This lever head joins the handle of a hand pump to the pump's plunger. Taking the first pivot as datum, a 12 mm thick link with a rounded end 25 mm wide hangs there, the plunger's eye, 12 mm thick and 22 mm wide, hangs 60 mm further along, and the lever swings from 17° below level to 43° above it; both pivots use 10 mm pins with 40 mm between their clips. The handle is a 22 mm round bar that starts 105 mm from the datum, has a hole for a set screw's dog in its top, 7 mm wide and 3 mm deep, 148 mm from the datum, must be removable and is pushed with up to 450 N at a radius of 993 mm, 45° below the socket's axis; 200 are needed a year for dusty workshops.

Fork, bosses and socket make an awkward shape to cut from solid, so this is a sand casting. Ductile iron is chosen because a lever gets jerked and dropped.

A 12.5 mm slot, open above, below and at the end, takes both 12 mm pieces and lets them swing. It runs to 84 mm, past the plunger's eye. The bosses are 38 mm across, which leaves 2 mm between the clips. The pivots are reamed in line through both cheeks.

Bending is greatest at the second pivot: 450 N x 951 mm = 428 Nm. The two cheeks, about 34 mm high less the pin hole, see some 100 MPa there, and about 120 MPa just beyond the boss, where they are thinner.

The handle sits 65 mm deep, about three diameters, in a 22.25 mm bore. The barrel round it is 50 mm in diameter with a bead at the mouth, where the bar levers hardest. An M10 set screw from above, with its dog in the bar's hole, holds the bar and lets it go for transport.

CAD program (CadQuery, mm):

```python
"""Handle socket."""

from math import radians, tan
import cadquery as cq

DRAFT = 2
POINT = 1 / tan(radians(59))  # height of a drill's point for each mm of radius
M10 = (10, 1.5)
LEVER = 60
PIVOT_D = 10
PIVOT_GRIP = 38
FORK_H, FORK_W, FORK_SLOT, FORK_L = 34, 32, 12.5, 84
SOCKET_D, SOCKET_FROM, SOCKET_L, SOCKET_DEPTH, SOCKET_SCREW = 50, 90, 170, 148, 148
X, Y, Z = cq.Vector(1, 0, 0), cq.Vector(0, 1, 0), cq.Vector(0, 0, 1)
SOCKET_DEPTH = 65


def hole(at, along, d, depth, tap=None, tap_depth=None):
    return {"at": cq.Vector(at), "along": along, "d": d, "depth": depth, "tap": tap, "tap_depth": tap_depth}


FORK_HOLES = [hole((x, -PIVOT_GRIP / 2, 0), Y, PIVOT_D, PIVOT_GRIP + 3) for x in (0, LEVER)]
SOCKET_HOLES = [hole((SOCKET_L, 0, 0), -X, 22.25, SOCKET_DEPTH), hole((SOCKET_SCREW, 0, SOCKET_D / 2), -Z, 8.5, 22, M10, 19)]


def drill(body, holes):
    for h in holes:
        at, along, r = h["at"], h["along"], h["d"] / 2
        body = body.cut(cq.Solid.makeCylinder(r, h["depth"], at, along))
        body = body.cut(cq.Solid.makeCone(r, 0, r * POINT, at + along * h["depth"], along))
        if h["tap"]:
            body = body.cut(cq.Solid.makeCylinder(h["tap"][0] / 2, h["tap_depth"], at, along))
    return body


def socket_casting():
    r = SOCKET_D / 2
    fork = (
        cq.Workplane("XZ", origin=(SOCKET_FROM / 2, 0, 0))
        .placeSketch(cq.Sketch().rect(SOCKET_FROM + FORK_H, FORK_H).vertices().fillet(5))
        .extrude(FORK_W / 2, both=True, taper=DRAFT)
    )
    bosses = (
        cq.Workplane("XZ")
        .pushPoints([(0, 0), (LEVER, 0)])
        .circle(15)
        .extrude(PIVOT_GRIP / 2, both=True, taper=DRAFT)
    )
    start = (SOCKET_FROM - 4.5, 0)
    bead = [(SOCKET_L - 1, r + 3), (SOCKET_L - 8, r + 3), (SOCKET_L - 12, r)]
    profile = (
        cq.Sketch()
        .polygon([start, (SOCKET_L, 0), *bead, (SOCKET_FROM + 4, r), (SOCKET_FROM - 4, r - 10), start])
        .vertices(cq.selectors.BoxSelector((0, r - 1, -1), (SOCKET_L + 1, r + 4, 1)))
        .fillet(3)
    )
    barrel = cq.Workplane("XY").placeSketch(profile).revolve(360, (0, 0, 0), (1, 0, 0))
    return fork.union(bosses).union(barrel)


slot = cq.Workplane("XY").slot2D(2 * FORK_L, FORK_SLOT).extrude(FORK_H, both=True)
result = drill(socket_casting().cut(slot), FORK_HOLES + SOCKET_HOLES)
```
